Under each arm of a spraying drone, a plastic stem with the nozzle hangs from the motor pod's clamp. This part lies between the two.

- Above: the clamp's foot, 23 mm wide, split lengthwise by a 3 mm slot. It has four M3 threads at ±14.5 mm along the arm and ±6.5 mm across.
- The foot's halves draw together by up to 0.4 mm when the clamp is tightened, before this part goes on.
- Below: the stem's round flange, 40 mm across, held by the same four screws. It needs a flat, stiff seat that bridges the slot.
- Wet with spray all day.
- Four per aircraft, 960 a year.

The foot is split, so a plain metal plate gives the plastic something whole to sit on.

I make it 44 x 26 mm: 2 mm longer than the flange at each end, and 1.5 mm wider than the foot on each side. Across the arm the flange overhangs it by 7 mm a side. The corners have a 5 mm radius. At 4 mm thick, in 6061-T6, it is stiff across the 3 mm slot.

The holes are 3.4 mm for M3 screws. Their 0.2 mm of play all round takes up the clamp's closing, since each half moves by no more than that.

The blank is laser-cut and the four holes are drilled. No bend, thread or tool of its own is needed.

CAD program (CadQuery, mm):

```python
"""Stem plate. X runs along the arm and Z up; the origin is on the axis of the arm's tube, 33 mm above the face where plate and clamp meet."""

import cadquery as cq

SIDES = (-1, 1)
CLEAR = {3: 3.4}


def both(spots):
    """The spots and their twins across the centre plane."""
    return [(x, side * y, *rest) for side in SIDES for x, y, *rest in spots]


LUG_Z = -33
STEM_SCREWS = both([(-14.5, 6.5), (14.5, 6.5)])
STEM_PLATE, STEM_PLATE_T = (44, 26, 5), 4
STEM_Z = LUG_Z - STEM_PLATE_T

length, width, radius = STEM_PLATE

plate = (
    cq.Workplane("XY", origin=(0, 0, STEM_Z))
    .rect(length, width)
    .extrude(STEM_PLATE_T)
    .edges("|Z")
    .fillet(radius)
    .faces(">Z")
    .workplane(origin=(0, 0, LUG_Z))
    .pushPoints(STEM_SCREWS)
    .hole(CLEAR[3])
)

result = plate
```
